This spur wheel turns the wheel axle of a snow robot and has to pass 71 N m at peak, in both directions. Its pinion has module 1.5, 14 teeth, a profile shift of +0.3 and a centre distance of 76.5 mm. On the axle it fills the 20 mm between a shoulder and a spacer ring, on a 22 mm seat with a 6 x 6 x 18 mm round-ended key that stands 2.5 mm proud. Counted from the shoulder, the pinion's teeth run to 17 mm and the housing's wall begins at 19 mm; beyond that only a 47 mm bore round the axle is free. The housing's side wall has a radius of 69 mm. It runs in cold-weather grease, and 60 are made a year.

The pinion and the centre distance fix 88 teeth with a shift of -0.3. The tips then reach 67 mm, 2 mm inside the housing.

The load on the teeth is 71 / 0.066 = 1,080 N. A 14 mm face takes it at about 130 MPa in the root, and stays within the pinion's length and 5 mm short of the housing wall.

The key asks for more length than the teeth do. It carries 71 / 0.011 = 6,450 N on 12 mm of straight flank, about 215 MPa. A hub only as long as the face would need a key with half that flank, so the hub runs on to the full 20 mm, at 38 mm diameter, inside the free bore.

16MnCr5 is turned, drilled, hobbed and broached, then case-hardened, and the bore is ground last to run true. Six 32 mm holes take weight out of the web and leave 6.7 mm of rim under the teeth.

The part in CadQuery (millimetres):

```python
"""Axle gear."""

import math
import cadquery as cq

SLOW = (1.5, 14, 88, 0.3)
BACKLASH = 0.06  # off each wheel
AXLE_GEAR_Z, AXLE_GEAR_FACE, AXLE_GEAR_BORE, AXLE_GEAR_HOLES = (0, 20), 14, 22, (6, 41, 32)
KEY = 6
KEY_PROUD = 2.8


def teeth(module, count, shift):
    """The outline of a 20 degree involute gear, with a tooth on the x axis."""
    angle, pitch = math.radians(20), module * count / 2
    base, root, tip = pitch * math.cos(angle), pitch - module * (1.25 - shift), pitch + module * (1 + shift)
    involute = lambda a: math.tan(a) - a
    thick = module * (math.pi / 2 + 2 * shift * math.tan(angle)) - BACKLASH
    half = lambda r: thick / (2 * pitch) + involute(angle) - involute(math.acos(min(base / r, 1)))
    polar = lambda r, a: (r * math.cos(a), r * math.sin(a))
    low = max(base, root)
    middle = (2 * low + tip) / 3
    outline = cq.Workplane("XY").moveTo(*polar(low, -half(low)))
    for k in range(count):
        mid, after = math.tau * k / count, math.tau * (k + 1) / count
        outline = (
            outline
            .threePointArc(polar(middle, mid - half(middle)), polar(tip, mid - half(tip)))
            .threePointArc(polar(tip, mid), polar(tip, mid + half(tip)))
            .threePointArc(polar(middle, mid + half(middle)), polar(low, mid + half(low)))
            .threePointArc(polar(root, (mid + after) / 2), polar(low, after - half(low)))
        )
    return outline.close()


def axle_gear_profile():
    """The hub, in radius and z."""
    (low, high), r = AXLE_GEAR_Z, AXLE_GEAR_BORE / 2
    return [(r + 0.5, low), (19, low), (19, high - 0.5), (18.5, high), (r + 0.5, high), (r, high - 0.5), (r, low + 0.5)]


count, radius, d = AXLE_GEAR_HOLES
hub = cq.Workplane("XZ").polyline(axle_gear_profile()).close().revolve(360, (0, 0), (0, 1))
rim = (
    teeth(SLOW[0], SLOW[2], -SLOW[3])
    .moveTo(0, 0)
    .circle(18)
    .polarArray(radius, 30, 360, count)
    .circle(d / 2)
    .extrude(AXLE_GEAR_FACE)
)
keyway = cq.Workplane("XY", origin=(0, 0, AXLE_GEAR_Z[0])).box(
    AXLE_GEAR_BORE / 2 + KEY_PROUD, KEY, AXLE_GEAR_Z[1] - AXLE_GEAR_Z[0], centered=(False, True, False)
)

result = hub.union(rim).cut(keyway)
```
